The operator of a wire machine stands at a console on a post. This part is the console's outer skin: the front, the desk and the top. Side plates, a floor plate and a rear cover close it.

- Room: 518 wide between two uprights.
- Floor plate: underside 1,182 above the ground. Rear cover: 336 behind the desk's front edge.
- Monitor, mounted behind the skin: 495 wide, 292 high, 35 deep. Its 21.5 inch picture, 476 × 268, lies in the middle and must show whole.
- Four controls for 22 mm panel holes in a row, 40 deep behind the panel; one has a 40 mm mushroom head.
- Keyboard 340 × 125 and mouse 62 × 104 lie on the desk, about 1,200 above the ground. Their leads go down through it in a rubber grommet, which needs a 25 hole and leaves a 20 bore; a 16 × 8 plug must pass beside the other lead.
- Someone may lean on a front corner with 300 N.

60 are made a year, for dry indoor use.

One folded strip can form top, screen front, button panel, desk and front lip, so the operator meets no seams between them. DC01 sheet, 1.5 mm thick, is laser-cut flat with all its openings and then folded. It is powder coated after the floor and sides are welded on.

The strip is 497 mm wide; with 1.5 mm side plates the console comes to 500 mm, inside the 518 mm available. The desk is 180 mm deep at 1,211 mm, which takes the 125 mm keyboard with the mouse beside it. A 29 mm lip folded down at the front stiffens the edge that people lean on. The sheet's sag at the corner under 300 N is still to be tested.

The screen leans back 7°. Its 480 × 276 mm opening overlaps the monitor by 8 mm at top and bottom and by 7.5 mm at each side. The picture is 476 mm wide, so an opening of 468 mm would hide 4 mm of it at each side; this one leaves 2 mm clear. The button panel slopes at 55°, with four 22.5 mm holes 84 mm apart. A 25 mm hole in the desk takes the grommet, whose 20 mm bore passes the plug beside a lead.

The model, in CadQuery:

```python
"""Console shell.

x runs to the operator's right, y to the back, and z is the height above the ground.
The console's left side is x = 770, and the desk's front edge is y = 265.
"""

import cadquery as cq

RIGHT = (1, 0, 0)
SKIN = 1.5
CONSOLE_X0, CONSOLE_X1, CONSOLE_Z0, CONSOLE_BACK = 770, 1270, 1182, 601
TRAY_FRONT, TRAY_TOP, PANEL_FOOT, SCREEN_FOOT, SCREEN_TOP = 265, 1211, 445, (503, 1295), (541, 1598)
SCREEN = (480, 276)  # the opening, 2 clear of the picture at each side
BUTTON_XS, STOP_X, BUTTON_HOLE = (894, 978, 1062), 1146, 22.5
TRAY_LEAD = (1205, 425)
TRAY_LEAD_D = 25


def bent(line, thickness, radius, length, workplane):
    """The bent sheet that lies to the left of a line of corners."""
    ways = [(cq.Vector(*b) - cq.Vector(*a)).normalized() for a, b in zip(line, line[1:])]
    near, far, bends = [], [], []
    for k, corner in enumerate(line):
        before, after = ways[max(k - 1, 0)], ways[min(k, len(ways) - 1)]
        across = cq.Vector(-(before.y + after.y), before.x + after.x) * (thickness / (1 + before.dot(after)))
        near.append(corner)
        far.append((corner[0] + across.x, corner[1] + across.y))
        if 0 < k < len(ways):
            radii = (radius + thickness, radius) if before.cross(after).z > 0 else (radius, radius + thickness)
            bends += [(near[-1], radii[0]), (far[-1], radii[1])]
    sheet = workplane.polyline(near + far[::-1]).close().extrude(length)
    for (x, y), r in bends:
        middle = workplane.plane.toWorldCoords((x, y, length / 2)).toTuple()
        sheet = sheet.edges(cq.selectors.NearestToPointSelector(middle)).fillet(r)
    return sheet


CONSOLE_X, CONSOLE_INSIDE = (CONSOLE_X0 + CONSOLE_X1) / 2, CONSOLE_X1 - CONSOLE_X0 - 2 * SKIN
CONSOLE_LINE = [(CONSOLE_BACK, SCREEN_TOP[1]), SCREEN_TOP, SCREEN_FOOT, (PANEL_FOOT, TRAY_TOP), (TRAY_FRONT, TRAY_TOP), (TRAY_FRONT, CONSOLE_Z0)]


def slope(top, foot):
    """The middle of a sloping face of the console, with z pointing out."""
    return cq.Plane((CONSOLE_X, (top[0] + foot[0]) / 2, (top[1] + foot[1]) / 2), RIGHT, (0, foot[1] - top[1], top[0] - foot[0]))


SCREEN_FACE, PANEL_FACE = slope(*CONSOLE_LINE[1:3]), slope(*CONSOLE_LINE[2:4])

shell = bent(CONSOLE_LINE, SKIN, SKIN, CONSOLE_INSIDE, cq.Workplane("YZ", origin=(CONSOLE_X0 + SKIN, 0, 0)))

screen_opening = (
    cq.Workplane(SCREEN_FACE)
    .placeSketch(cq.Sketch().rect(*SCREEN).vertices().fillet(2))
    .extrude(-SKIN)
)
button_holes = (
    cq.Workplane(PANEL_FACE)
    .pushPoints([(x - CONSOLE_X, 0) for x in (*BUTTON_XS, STOP_X)])
    .circle(BUTTON_HOLE / 2)
    .extrude(-SKIN)
)
tray_lead_hole = cq.Workplane("XY", origin=(*TRAY_LEAD, TRAY_TOP)).circle(TRAY_LEAD_D / 2).extrude(-SKIN)

result = shell.cut(screen_opening).cut(button_holes).cut(tray_lead_hole)
```
